Design one half of the case of a small in-line electric actuator; a second half closes on it at the middle plane. Distances run back from the case's front face along the rod's axis. The case grips 6.8 mm of a guide tube (16 mm round, flats 12 mm apart, facing the shells) and stops a slider at 7.1 mm. It holds a thrust bearing, 10 mm across and 4 mm wide, with its rear face at 12.1 mm, and a gear motor 12 mm wide, 10 mm high and 24 mm long from 13.5 mm. The lead screw turns in the bearing, with a 7 mm clip before it and a 6.6 mm head behind it. A 0.8 mm circuit board, 5 mm wide in the tube, 12 mm under the motor and 5 mm again from 22.5 to 27.6 mm, has its underside 6.7 mm below the axis and parts 2.9 mm high beneath. On its top, an end switch 3.5 mm wide and 0.9 mm high reaches back to 7.65 mm. The lead's strain relief, 3.2 x 2.2 mm, sits in the rear seam, 7.9 mm below the axis. A 4 mm pin at 46 mm holds the case in a fork made for a 6 mm eye. The bearing brings 60 N either way, 350 N when jammed. The closed case must pass an 18 x 25 mm opening. We need 30,000 a year.

At 30,000 a year a die pays, so the shell is cast in A380, with 1.5° draft outside and 3° in the motor bay. Straight faces would drag in the die, so the cast bearing seat, the board's slots, the lead's notch and the pads have 2°. The slots and the notch keep their size at the bottom and widen toward the parting, by up to 0.1 mm a side. In the seat the draft takes 0.18 mm of the 0.4 mm stock at the parting, which leaves the mill 0.22 mm. A pin hole cast with 2° would be 0.2 mm wider at one end, so the lug is cast solid and the hole drilled to 4.1 mm. The bay's floor, and its walls at that level, are about 1.3 mm thick.

The bearing needs better accuracy than a casting gives. Its seat is cast with 0.4 mm of stock and milled to 10.1 x 4.1 mm from two reamed dowel holes, which also line up the other half. A shoulder stands on each side of it, so thrust is taken both ways. The front one is only about 0.8 mm thick, because the slider's stop lies right before it; 350 N shears it at roughly 17 MPa.

At the floor, the screw and dowel bosses reach to 0.1 mm from the motor and, with three pads, make its cradle; epoxy fills the gap. Four M2 holes are tapped 5 mm deep from the parting.

The belly is 1 mm deeper behind the nose, which leaves 3.3 mm under the board. Half the rear lug, 3 mm thick, is cast on. With both halves, about 28 mm² beside the pin carries 350 N at 12.5 MPa.

CAD program (CadQuery, mm):

```python
"""Front shell."""

import math
import cadquery as cq

PIN_HOLE = 4  # for an ISO 2341 clevis pin of 4 mm; the lug's hole is 0.1 wider
PIN_CHAMFER = 0.5
LEAD_IN = 0.3
FUNNEL_R = 0.2
CASE_L, CASE_W = 40, 16
CASE_TOP, CASE_BELLY = 10.5, 11.5  # above and below the axis; the nose is CASE_TOP both ways
BELLY_FROM, BELLY_RAMP = 8.7, 2
CASE_CORNER, CASE_EDGE, RAMP_BLEND, SEAM = 0.8, 0.4, 1.5, 0.15
OUTER_DRAFT, INNER_DRAFT = 1.5, 3
DETAIL_DRAFT = 2  # on the board's slots, the lead's notch and the pads
LUG_X, LUG_END, LUG_H, LUG_W, LUG_R, LUG_EDGE = 46, 50, 9, 6, 3, 0.3
FLOOR_DEPTH, WALL = 6.7, 1.5
BAY_CORNER, FLOOR_BLEND = 0.8, 0.5
BAY_TOP, BAY_BOTTOM, BAY_END = CASE_TOP - WALL, WALL - CASE_BELLY, CASE_L - WALL
TUBE_IN, TUBE_END_PLAY, BOND_LINE = 6.8, 0.3, 0.1  # the tube's end is bedded in epoxy between the shells
TUBE_SEAT_L, STOP_DRAFT = TUBE_IN + TUBE_END_PLAY, 1  # the seat's end is the slider's inner hard stop
SHOULDER_BORE, SEAT_STOCK = 8, 0.4  # leaves a shoulder before and behind the bearing
BOSS_W = 5
SCREW_HOLES = ((11, 7.5), (35.5, 7.5), (11, -8.6), (25, -8.6))
MOTOR_STOP_FROM = 3  # height at which the rear stop bears on the motor's back
PAD_PLACES, PAD_L, PAD_H = (14.1, 22, 34), 1.6, 7  # pads that cradle the gear motor
MOTOR_PLAY = 0.2  # its can is bonded into the cradle while its shaft centres it on the screw's hub
DOWELS, DOWEL_D, DOWEL_L = ((15.5, 7.5), (31, 7.5)), 2, 6  # ISO 2338 2 x 6, pressed into the front shell; their holes are the seat's datum
DOWEL_DRILL, DOWEL_DRILLED = 1.9, 4
SCREW_D = 2
TAP_DRILL = 1.6
TAP_DEPTH = 5
DRILL_DEPTH = 5.8
TUBE_D = 16
TUBE_W = 12
SLOT_FLOOR = 6.7
BEARING_D = 10
BEARING_W = 4
BEARING_X = 12.1
SEAT_D, SEAT_W = BEARING_D + 0.1, BEARING_W + 0.1
MOTOR_X = 13.5  # gearbox face
MOTOR_W, MOTOR_H, GEARBOX_L, CAN_L = 12, 10, 9, 15
MOTOR_BACK = MOTOR_X + GEARBOX_L + CAN_L
MOTOR_STOP_X = MOTOR_BACK + MOTOR_PLAY
BOARD_W = 5
BOARD_PLAY = 0.1
NECK_FROM = SCREW_HOLES[-1][0] - BOSS_W / 2
PASSAGE_W, PASSAGE_H = BOARD_W + 0.4, 1.1  # the board's way through the case
GROMMET_Z = -7.9
GROMMET_W = 3.2
GROMMET_H = 2.2


def widening(outline, start, height, draft):
    """The room that widens from an outline at z = start, over a height up or down."""
    end = outline.offset2D(abs(height) * math.tan(math.radians(draft)), "intersection")[0]
    return cq.Workplane(obj=cq.Solid.makeLoft([
        outline.moved(cq.Location((0, 0, start))),
        end.moved(cq.Location((0, 0, start + height))),
    ]))


def rectangle(x, y, w, h, centered=True):
    return cq.Workplane("XY").moveTo(x, y).rect(w, h, centered=centered).val()


def round_piece(*points):
    """A round piece about Z from the (radius, z) points of its half section."""
    return cq.Workplane("XZ").polyline(points).close().revolve(360, (0, 0, 0), (0, 1, 0))


def drill_point(d, angle=118):
    return d / 2 / math.tan(math.radians(angle / 2))


def funnel(w, h, r=FUNNEL_R):
    """The room of the lead-in to an opening w x h, from z = 0 inward."""
    mouth = cq.Sketch().rect(w + 2 * LEAD_IN, h + 2 * LEAD_IN).vertices().fillet(r + LEAD_IN)
    return cq.Workplane("XY").placeSketch(mouth).extrude(LEAD_IN, taper=45)


def shell_skin():
    """The outside of half the case. X runs along it, Y up, and Z out of the parting."""
    side = (
        cq.Sketch()
        .polygon([
            (0, -CASE_TOP), (BELLY_FROM, -CASE_TOP), (BELLY_FROM + BELLY_RAMP, -CASE_BELLY),
            (CASE_L, -CASE_BELLY), (CASE_L, CASE_TOP), (0, CASE_TOP), (0, -CASE_TOP),
        ])
        .vertices("not (<X or >X)").fillet(RAMP_BLEND)
        .reset()
        .vertices("<X or >X").fillet(CASE_CORNER)
    )
    skin = (
        cq.Workplane("XY").placeSketch(side).extrude(CASE_W / 2, taper=OUTER_DRAFT)
        .faces(">Z").edges().fillet(CASE_EDGE)
    )
    ear = cq.Sketch().rect(LUG_END - BAY_END, LUG_H).vertices(">X").fillet(LUG_R)
    lug = (
        cq.Workplane("XY").placeSketch(ear).extrude(LUG_W / 2, taper=OUTER_DRAFT)
        .faces(">Z").edges().fillet(LUG_EDGE)
        .translate(((BAY_END + LUG_END) / 2, 0, 0))
    )
    return skin.union(lug).faces("<Z").edges().chamfer(SEAM)


def motor_bay():
    """The room for gear motor and wiring, between the screw bosses that cradle the motor."""
    cradle = (MOTOR_H + MOTOR_PLAY) / 2
    front_boss, rear_boss = DOWELS[0][0] + BOSS_W / 2, DOWELS[1][0] - BOSS_W / 2
    floor = cq.Wire.makePolygon([cq.Vector(x, y, 0) for x, y in (
        (MOTOR_X, BAY_BOTTOM),
        (NECK_FROM, BAY_BOTTOM),
        (NECK_FROM, -cradle),
        (NECK_FROM + BOSS_W, -cradle),
        (NECK_FROM + BOSS_W, BAY_BOTTOM),
        (BAY_END, BAY_BOTTOM),
        (BAY_END, MOTOR_STOP_FROM),
        (MOTOR_STOP_X, MOTOR_STOP_FROM),
        (MOTOR_STOP_X, cradle),
        (rear_boss, cradle),
        (rear_boss, BAY_TOP),
        (front_boss, BAY_TOP),
        (front_boss, cradle),
        (MOTOR_X, cradle),
    )], close=True)
    floor = floor.fillet2D(
        BAY_CORNER,
        [v for v in floor.Vertices() if v.X > MOTOR_X + 0.01 and (v.X < MOTOR_BACK or v.Y < 0)],
    )
    bay = widening(floor, FLOOR_DEPTH, -FLOOR_DEPTH, INNER_DRAFT).faces(">Z").edges().fillet(FLOOR_BLEND)
    for x in PAD_PLACES:
        bay = bay.cut(widening(rectangle(x, 0, PAD_L, PAD_H), (MOTOR_W + MOTOR_PLAY) / 2, WALL, DETAIL_DRAFT))
    return bay


def tube_seat():
    """The room for the tube's end and its epoxy, with a lead-in."""
    r, depth = TUBE_D / 2 + BOND_LINE, TUBE_W / 2 + BOND_LINE
    end = TUBE_SEAT_L + 1
    flats = (
        cq.Workplane("XZ")
        .polyline([
            (-LEAD_IN, 0),
            (TUBE_SEAT_L + depth * math.tan(math.radians(STOP_DRAFT)), 0),
            (TUBE_SEAT_L, depth),
            (LEAD_IN, depth),
            (-LEAD_IN, depth + 2 * LEAD_IN),
        ])
        .close()
        .extrude(CASE_TOP, both=True)
    )
    return (
        cq.Workplane("XY")
        .polyline([(-LEAD_IN, 0), (end, 0), (end, r), (LEAD_IN, r), (-LEAD_IN, r + 2 * LEAD_IN)])
        .close()
        .revolve(360, (0, 0, 0), (1, 0, 0))
        .intersect(flats)
    )


def bearing_seat():
    return cq.Workplane("YZ", origin=(BEARING_X - SEAT_W, 0, 0)).circle(SEAT_D / 2).extrude(SEAT_W)


def shell_casting():
    """What both shells have in common as they leave the die."""
    front, under_board = TUBE_SEAT_L - 1, -SLOT_FLOOR - BOARD_PLAY
    shoulder = cq.Workplane("YZ", origin=(front, 0, 0)).circle(SHOULDER_BORE / 2).extrude(MOTOR_X - front)
    shell = shell_skin().cut(motor_bay()).cut(tube_seat()).cut(shoulder)
    for slot in (
        # the board's slot through the bulkhead, open to the bearing as far as the rear shoulder
        rectangle(front, under_board, MOTOR_X - front, PASSAGE_H, centered=False),
        rectangle(front, under_board, BEARING_X - SEAT_STOCK - front, -under_board, centered=False),
        # and through the lower screw boss
        rectangle(NECK_FROM - 1, under_board, BOSS_W + 2, 2 * PASSAGE_H, centered=False),
    ):
        shell = shell.cut(widening(slot, PASSAGE_W / 2, -PASSAGE_W / 2, DETAIL_DRAFT))
    notch = rectangle(CASE_L, GROMMET_Z, 2 * WALL, GROMMET_H)  # notch for the strain relief
    return shell.cut(widening(notch, GROMMET_W / 2, -GROMMET_W / 2, DETAIL_DRAFT))


def pin_hole():
    """The room of half the lug's hole, with its chamfer and the seam."""
    r, top = PIN_HOLE / 2 + 0.05, LUG_W / 2
    return round_piece(
        (0, 0), (r + SEAM, 0), (r, SEAM), (r, top - PIN_CHAMFER), (r + PIN_CHAMFER, top), (0, top)
    ).translate((LUG_X, 0, 0))


def blind_hole(d, depth, drill, drilled, chamfer=0):
    """The room of a hole that is drilled, and then tapped or reamed to d."""
    mouth = [(d / 2 + chamfer, 0), (d / 2, chamfer)] if chamfer else [(d / 2, 0)]
    return round_piece(
        (0, 0), *mouth, (d / 2, depth), (drill / 2, depth), (drill / 2, drilled), (0, drilled + drill_point(drill))
    )


def machined_shell(casting):
    """A casting with its drilled pin hole, its dowel holes, its bearing seat and the seat's lead-in."""
    shell = (
        casting
        .cut(pin_hole())
        .cut(bearing_seat())
        .cut(funnel(SEAT_W, SEAT_D).translate((BEARING_X - SEAT_W / 2, 0, 0)))
    )
    for x, z in DOWELS:
        shell = shell.cut(blind_hole(DOWEL_D, DOWEL_L / 2, DOWEL_DRILL, DOWEL_DRILLED, LEAD_IN).translate((x, z, 0)))
    return shell


shell = machined_shell(shell_casting())
for x, z in SCREW_HOLES:
    shell = shell.cut(blind_hole(SCREW_D, TAP_DEPTH, TAP_DRILL, DRILL_DEPTH).translate((x, z, 0)))

result = shell
```
